- Keeps a 608 ball bearing in its block, so that the bearing can hold a drive screw in both directions.
- Datum: the bearing's axis and the block's outer face.
- The bearing is 22 mm outside and 7 mm wide, and lies flush with that face.
- The block has four M3 threads on a 30 mm circle, 8 mm deep.
- On the screw, a 12 mm spacer stands 2 mm proud of the face. An M8 lock nut, 15 mm over its corners, follows and turns with the screw.
- Axial load: 200 N outward.
- Dry air inside a sealed housing.
- Yearly need: 5.

The part must press on the bearing's outer ring and touch nothing that turns. A flat ring does both, laser-cut from 3 mm 5052 sheet.

The bore is 18 mm. It covers the outer 2 mm of the bearing and still leaves 1.5 mm round the nut's corners, which dip 1 mm into the ring's thickness. The outside is 38 mm, enough to carry the full heads of four M3 screws on the 30 mm circle.

Each screw takes 50 N. Bending is small: 200 N acting about 5 mm inside the screw circle gives 1,000 / 121 = 8 MPa. An M3 x 10 screw then has 7 mm in the block's thread. Tumbling takes off the cut edges, so no machining is needed.

The model, in CadQuery:

```python
"""Bearing retainer."""

import cadquery as cq

CLEAR = {3: 3.4, 4: 4.5, 5: 5.5, 6: 6.6}
SHEET_T = 3
RETAINER = (18, 38)
RETAINER_PCD = 30

bore, outside = RETAINER

result = (
    cq.Workplane("XY")
    .circle(outside / 2)
    .circle(bore / 2)
    .extrude(SHEET_T)
    .faces(">Z")
    .workplane(origin=(0, 0, SHEET_T))
    .polarArray(RETAINER_PCD / 2, 45, 360, 4)
    .hole(CLEAR[3])
)
```
